Dust and chips get into a linear carriage from below, along the rail's waist. This part closes that gap on one side; 200,000 are needed a year.

- Datum: x from the rail's middle, z from the carriage's underside, y from mid-length.
- Rail waist: flat, at x 7.65, sliding along y.
- Carrier: a strip of PA6-GF30 with a side face at x 8.8, z 0.1 to 0.9, about 46 mm long. It can shift 0.1 mm away from the rail.
- Free room above the carrier's foot: out to x 8.8 up to z 1.3, then narrowing to x 7.65 at z 2.7.
- At each end it must meet the sloping back of an end seal's lip, which runs from x 8.25 at y 23.7 to x 7.5 at y 25.2.
- All seals of the carriage together may drag less than 10 N. Grease, −10 to 70 °C.

Low drag calls for a thin lip that bends easily; sealing calls for steady contact. The lip tapers from 0.8 mm at its root to a 0.3 mm flat at z 1.6. Its tip is drawn at x 7.4, 0.25 mm inside the waist: the carrier's play takes up 0.1 mm, and the other 0.15 mm bends the lip. Free room behind lets it yield.

The material is nitrile rubber of 60 Shore A, which stands grease. It is moulded and vulcanised onto the carrier, so there is no joint to leak. The carrier's side face is first coated with a bonding agent, as nitrile does not hold reliably on bare PA6. PA6 melts at about 220 °C, so it stands the 160 to 180 °C of the mould. A bead 1.0 mm wide and 0.8 mm high makes the bond, and feeds rubber to the thin lip in the mould.

One section runs the whole length. The ends are mitred to lie on the backs of the end lips, which closes the corners.

The part in CadQuery (millimetres):

```python
"""Bottom seal. A bead that is bonded all along the carrier, with a tapered lip that leans on the rail's waist."""

import cadquery as cq

WAIST_W = 15.3
RAIL_PLAY = 0.25
LENGTH = 29
STEP_H = 1.1
CAP_L = 8.7
FIT = 0.1
FOOT_TOP = STEP_H - 2 * FIT
SEAL_T = 2.3
PLATE_T = 0.5
LIP_GRIP, LIP_LAND, LIP_ROOT = 0.15, 0.3, 0.6  # the rail bends each lip back by LIP_GRIP
WIPER_BACK, WIPER_ROOT, WIPER_Z = 8.8, 0.8, 1.6  # slanted lips of the bottom seals
ROOM_TOP = 2.7

waist = WAIST_W / 2 - FIT  # the lip pushes the carrier back through its play, and reaches further by as much
tip, bead, end = waist - LIP_GRIP, waist + RAIL_PLAY, LENGTH / 2 + CAP_L
seal = (
    cq.Workplane("XZ")
    .polyline([(bead, FIT), (WIPER_BACK, FIT), (WIPER_BACK, FOOT_TOP), (bead + WIPER_ROOT, FOOT_TOP),
               (tip + LIP_LAND, WIPER_Z), (tip, WIPER_Z), (bead, FOOT_TOP)])
    .close()
    .extrude(end + SEAL_T - 2 * LIP_LAND, both=True)
)

# Its ends are mitred to lie on the backs of the end lips
mitre = [(WIPER_BACK, end + PLATE_T), (WAIST_W / 2 + LIP_ROOT, end + PLATE_T),
         (WAIST_W / 2 - LIP_GRIP, end + SEAL_T - LIP_LAND), (0, end + SEAL_T - LIP_LAND)]
seal = seal.intersect(
    cq.Workplane("XY")
    .polyline(mitre + [(x, -y) for x, y in reversed(mitre)])
    .close()
    .extrude(ROOM_TOP)
)

result = seal
```
